Four suction cups that hold a carton's side sit on this part of a robot gripper. It bolts to the flank of a beam with three M8 threads in a row, 65 mm apart; the middle one is the datum, x along the beam and z across it. The cups belong at x = -66 and +10, z = +62 and -215. Each has a 6 mm long M10 x 1 stud at the front, and its air fitting a 5 mm one at the back. An air manifold with an M10 x 1 stud sits behind (-28, -215). At x = +90 a second plate, square to this one, is screwed on through three M6 holes at z = -45, -120 and -195. Each cup pulls about 70 N. The weight counts against the robot's payload; 800 a year.

The loads are small, so the threads set the thickness. A cup's stud enters 6 mm from the front and its fitting 5 from the back. A 12 mm plate takes both in one tapped hole, with 1 mm between them, and the hole itself is the air passage. The same 12 mm gives the M6 threads in the end face 3 mm of metal on each side.

The outline is a plain rectangle, 177 x 322 mm, that ends square at x = +90 for the second plate. In 6061-T6 it weighs under 1.9 kg.

The laser cuts the outline. Clearance holes and threads are drilled and tapped in a jig. Six spare M6 threads are added, and the plate is anodised.

CAD program (CadQuery, mm):

```python
"""Cup plate. The solid lies flat with the beam's side on z = 0: the middle M8 screw is at x = 400, y = 0, and y is the brief's z."""

import cadquery as cq

DRILL_POINT = 0.3  # of the diameter, at 118 degrees

GRIPPER_T, WING_X = 12, 490  # the plate's thickness, and the x of the end that the second plate is screwed to
CUP_PLATE_BOLTS = [(335, 0), (400, 0), (465, 0)]
WING_BOLTS = [-45, -120, -195]
SIDE_CUPS = [(334, 62), (334, -215), (410, 62), (410, -215)]
SPARE_HOLES = [(366, 75), (421, 75), (476, 75), (360, -83), (413, -141), (440, -162)]
MANIFOLD_PLACE = (372, -215)

# M6 tapped hole, 15 deep, in a 5 mm core hole, 17 deep
wing_tap = (
    cq.Workplane("XY", origin=(WING_X, 0, GRIPPER_T / 2))
    .polyline([(0, 0), (0, 3), (-15, 3), (-15, 2.5), (-17, 2.5), (-17 - DRILL_POINT * 5, 0)])
    .close()
    .revolve(360, (0, 0, 0), (1, 0, 0))
)

result = (
    cq.Workplane("XY")
    .box(WING_X - 313, 82 + 240, GRIPPER_T, centered=False)
    .translate((313, -240, 0))
    .edges("|Z and <X").fillet(6)
    .edges("|Z and >X").fillet(3)
    .faces(">Z").workplane(origin=(0, 0, GRIPPER_T))
    .pushPoints(CUP_PLATE_BOLTS).hole(9)
    .pushPoints([*SIDE_CUPS, MANIFOLD_PLACE]).hole(10)
    .pushPoints(SPARE_HOLES).hole(6)
)

for y in WING_BOLTS:
    result = result.cut(wing_tap.translate((0, y, 0)))
```
